This piece ties two uprights of a robot's torso together and carries both shoulder drives. 100 a year, indoors, hidden.

Positions are (across, aft) from the torso's axis, in mm:

- Uprights under it, 20 wide and 40 deep: M5 end threads at (±45, ±10).
- Shoulder servos on top: M2.5 at (±59, ±10.5) and (±83, ±10.5), with a plug underneath at (±71, 0) that needs a 14 hole.
- Bearing blocks on top: M4 at (±135.5, ±18) and (±152.5, ±18); their outer face is at 159.
- Lead clips: M4 at (±108, 21).
- Camera bracket below: M3 at (±20, -29).
- A harness rises near the middle and needs an opening 60 x 30 about (0, -3).
- The neck's drive hangs on the back edge by a slot 16.4 wide, in a plate from 35.25 to 43.25 aft. This sets its height.
- Load: 100 N down, 227 from the middle.

Everything here is a pattern of holes in one plane, so a flat plate does it: 5 mm aluminium 6061-T6, laser-cut, then drilled and tapped.

The load bends each wing like a cantilever. The weakest section is beside the harness opening, where a camera screw leaves 41 mm of width. If the uprights take no bending, the moment there is 202 N x 65 mm = 13.1 N m, which gives 77 MPa; at the servo's plug hole it is 68 MPa. The alloy yields above 240 MPa.

The plate is 74 mm deep at the uprights, where the moment is greatest, and tapers to 54 mm at its ends, which lie flush with the bearing blocks at 159 mm. The clip and camera screws have threads in the plate itself, so they need no nuts.

On the back edge a tenon, 16 mm wide and 8 mm long, enters the neck plate's slot. The neck's drive hangs on it at the right height while its screws go in.

The model, in CadQuery:

```python
"""Shoulder plate."""

import cadquery as cq

SPINE_X = 45
CORE_Y = 10
PLATE_T, PLATE_X, PLATE_END, PLATE_FRONT, PLATE_BACK = 5, 159, 27, 40, 34
PLATE_TENON = (16, 8)  # on its back edge: the neck plate hangs on it, which sets the neck's height
CAMERA_BACK = 44
CAMERA_PITCH = 40
CRADLE_HOLE = 15
HORN_OUT = 19
TAIL_HOLES = [(x, z) for x in (-10.5, 10.5) for z in (-12, 12)]
SHOULDER_HORN = 90
JOINT_BEARING_W = 7
BEARING_GAP = 13
PILLOW_LIP = 3
PILLOW_AT = 39
PILLOW_FEET = (36, 17)
PILLOW_T = PILLOW_LIP + 2 * JOINT_BEARING_W + BEARING_GAP
PLUG_HOLE = 14
SHAFT_WINDOW = (28, 20, 10)  # middle, length, width
LEAD_CLIP_X = 21
LEAD_CLIP_SCREW = 10
CLEAR = {2: 2.4, 2.5: 2.9, 3: 3.4, 4: 4.5, 5: 5.5}


def grid(middle, dx, dy):
    return [(middle[0] + i * dx / 2, middle[1] + j * dy / 2) for i in (-1, 1) for j in (-1, 1)]


SPINE_CORES = [(x, y) for x in (-SPINE_X, SPINE_X) for y in (-CORE_Y, CORE_Y)]
SERVO_FEET = [(x, z - HORN_OUT) for x, z in TAIL_HOLES]
BLOCK_FEET = grid((0, PILLOW_AT + PILLOW_T / 2), *PILLOW_FEET)


def joint_holes(body, place, side=1):
    """Holes for a servo, its bearing block and the leads' clip in the plate under them; place is the middle of the horn's face, with y along the axis."""
    return (
        body.copyWorkplane(cq.Workplane(place))
        .pushPoints(SERVO_FEET).hole(CLEAR[2.5])
        .pushPoints([(0, -HORN_OUT)]).hole(PLUG_HOLE)
        .pushPoints(BLOCK_FEET).hole(CLEAR[4])
        .pushPoints([(-side * LEAD_CLIP_X, SHAFT_WINDOW[0] - LEAD_CLIP_SCREW)]).hole(4)  # M4
    )


def rounded_block(length, width, radius, y):
    return (
        cq.Workplane("XY", origin=(0, y, 0))
        .box(length, width, PLATE_T, centered=(True, True, False))
        .edges("|Z").fillet(radius)
    )


plate = (
    cq.Workplane("XY")
    .polyline([(PLATE_X, -PLATE_END), (PLATE_X, PLATE_END), (SPINE_X, PLATE_BACK), (-SPINE_X, PLATE_BACK), (-PLATE_X, PLATE_END), (-PLATE_X, -PLATE_END),
               (-SPINE_X, -PLATE_FRONT), (SPINE_X, -PLATE_FRONT)])
    .close()
    .extrude(PLATE_T)
    .edges("|Z").fillet(4)
    .union(rounded_block(PLATE_TENON[0], 2 * PLATE_TENON[1], 2, PLATE_BACK))
    .cut(rounded_block(60, 30, 8, -3))  # the harness
)
for s in (-1, 1):
    plate = joint_holes(plate, cq.Plane(origin=(s * SHOULDER_HORN, 0, PLATE_T), xDir=(0, -s, 0), normal=(0, 0, 1)), s)
plate = (
    plate.copyWorkplane(cq.Workplane("XY", origin=(0, 0, PLATE_T)))
    .pushPoints(SPINE_CORES).hole(CLEAR[5])
    .pushPoints([(s * CAMERA_PITCH / 2, CRADLE_HOLE - CAMERA_BACK) for s in (-1, 1)]).hole(3)  # M3
)

result = plate
```
